We need the top of a low welded stand for a robot arm of about 160 kg with its load. Datum: the robot's vertical axis, x forward, y left.

Below, four mild steel tubes, 70 mm square, stand at (±180, ±190). Above sits the robot's base. Its flange is 342 mm square, with M16 bolts at (±137.5, ±137.5) and nuts underneath. Two pins locate it: one with an 8 mm shank at (150, 100), one with a 6 mm shank at (150, −100). Behind the flange a connector box overhangs from x = −185 to −244, within y = ±148, and needs no support.

Oil that gets into the base must run out, and a key must reach a clamp screw at (−105, 24) from below. In an overrun the robot tips with 2.7 kN·m. Indoor press shop; 300 a year.

The plate joins four legs to four bolts that lie just inside them, so it bends over short distances. An overrun square over one side pulls each of two bolts with 2,700 / 0.275 / 2 = 4.9 kN. The robot turns, so it can also tip over a corner, and then a single bolt, 389 mm from the opposite one, takes 2,700 / 0.389 = 6.9 kN. With 22 mm to the leg's rounded corner and about 70 mm of plate working, 10 mm thickness gives 130 MPa at that bolt. S235 carries that and welds to the legs.

It is 440 by 460 mm, which leaves 5 mm outside each leg for the weld. Behind x = −172 the middle is cut away across 300 mm, since the connector box needs no support. The notch stops 5 mm short of the legs.

Laser cutting gives the outline, the 18 mm bolt holes and one 40 mm hole at (−105, 24), which both drains the base and admits the key. Only the two pin holes are reamed, 0.02 mm under the shanks, so that the pins stay in the plate when the robot is lifted off. The plate is painted with the stand.

CAD program (FreeCAD, mm):

```python
"""Stand plate."""

import FreeCAD as App
import Part
from FreeCAD import Vector

GRIP = 0.02  # of a dowel or a bush in its seat


def corners(u, v):
    return [(u, v), (-u, v), (-u, -v), (u, -v)]


def outline(points, t):
    """A plate through points (u, v), z = 0 to its thickness; a third number rounds that corner."""
    wire = Part.makePolygon([Vector(u, v, 0) for u, v, r in points + points[:1]])
    solid = Part.Face(wire).extrude(Vector(0, 0, t))
    for radius in sorted({r for u, v, r in points}):
        middles = [Vector(u, v, t / 2) for u, v, r in points if r == radius]
        edges = [e for e in solid.Edges if any((e.CenterOfMass - m).Length < 0.001 for m in middles)]
        solid = solid.makeFillet(radius, edges)
    return solid


def hole(d, u, v):
    """A round hole through the plate."""
    return Part.makeCylinder(d / 2, STAND_T + 2, Vector(u, v, -1))


HARNESS_LOOP_D = 26  # loop clamp DIN 3016 with a rubber lining, for the J1 harness
HARNESS_LOOP_TAB = HARNESS_LOOP_D / 2 + 11  # from its middle to its screw
STAND_X, STAND_Y, STAND_T = 440, 460, 10
NOTCH_X = -172  # the plate is cut back under the connector box
LEG = 70
BOLT_SPOTS = corners(137.5, 137.5)  # four M16 on a square of 275
DOWEL_SPOTS, PIN_STEP = [(150, 100), (150, -100)], 2  # a round dowel, and a diamond pin with a thinner shank
NOTCH_Y = STAND_Y / 2 - LEG - 10
STAND_HALF = [(STAND_X / 2, STAND_Y / 2, 3), (-STAND_X / 2, STAND_Y / 2, 3), (-STAND_X / 2, NOTCH_Y, 3), (NOTCH_X, NOTCH_Y, 5)]
BASE_CLAMP_X, STAND_DRAIN = -105, 40  # a hole in the plate drains the base, and lets a key reach the harness clamp

plate = outline(STAND_HALF + [(u, -v, r) for u, v, r in reversed(STAND_HALF)], STAND_T)
openings = [hole(18, *spot) for spot in BOLT_SPOTS] + [hole(STAND_DRAIN, BASE_CLAMP_X, HARNESS_LOOP_TAB)]
drilled = [hole(d - GRIP, *spot) for spot, d in zip(DOWEL_SPOTS, (8, 8 - PIN_STEP))]

result = plate.cut(Part.makeCompound(openings + drilled))
Part.show(result)
```
